We need the seat for a small gas valve that shuts when the power fails. Gas comes up through it, and a rubber disc closes on top.

The datum is the valve axis and the floor of the 17 mm valve chamber. A 5.00 mm hole runs down from that floor and meets the feed passage 5 mm below it. The disc is 5 mm across and seals at 2.5 mm above the floor. A spring holds it down with 4.8 N, which sinks it in by 0.1 mm, and it lifts 0.6 mm. The outlet is a 4 mm hole in the same floor, centred 6 mm from the axis.

Shut, the seat has to hold 0.6 MPa from below. Open, it has to pass 1.0 g/s of air from 0.2 MPa absolute into room pressure. The gas is clean, dry air, nitrogen or argon at 0 to 50 °C. Quantity: 4,000 a year.

Two demands pull against each other here: a wide bore for flow and a small lip for shutting.

The bore is 2.5 mm. With 0.5 mm of lift left after the rubber's set, the gap round it is π × 2.5 × 0.5 = 3.9 mm², against 2.1 mm² effective for 1.0 g/s of choked air. The lip is 2.8 mm across, so proof pressure lifts with 6.16 mm² × 0.6 MPa = 3.7 N, less than the spring's 4.8 N. A 3.2 mm lip would use up the whole spring force.

I turn it from 316L and lap the lip, which is only 0.15 mm wide. The shank is 5.03 mm for a press fit in the 5.00 mm hole, with a tapered end to start it straight. A 7 mm shoulder stops on the floor and sets the lip's height, and it stays 0.5 mm clear of the outlet hole. The flat ring round the cone takes a hollow punch, so pressing never touches the lip.

The part in CadQuery (millimetres):

```python
"""Valve seat."""

import cadquery as cq

TIGHT = 0.03
ORIFICE, LIP_D, SEAT_D, SEAT_H, SEAT_SHANK, SEAT_SHANK_L = 2.5, 2.8, 7, 2.5, 5, 4


def half_section(*corners):
    """Half section of a round piece, from (diameter, z) corners."""
    return cq.Workplane("XZ").polyline([(d / 2, z) for d, z in corners]).close()


SEAT_FOOT = [(SEAT_SHANK - 0.4, -SEAT_SHANK_L), (SEAT_SHANK + TIGHT, 0.6 - SEAT_SHANK_L), (SEAT_SHANK + TIGHT, 0), (SEAT_D, 0)]
SEAT_CONE = [(LIP_D, SEAT_H), (LIP_D + 1.6, SEAT_H / 2), (SEAT_D, SEAT_H / 2)]  # a hollow punch presses it in by the flat round the cone

seat = half_section(
    (ORIFICE, -SEAT_SHANK_L), *SEAT_FOOT, *reversed(SEAT_CONE), (ORIFICE, SEAT_H)
).revolve(360, (0, 0, 0), (0, 1, 0))

result = seat
```
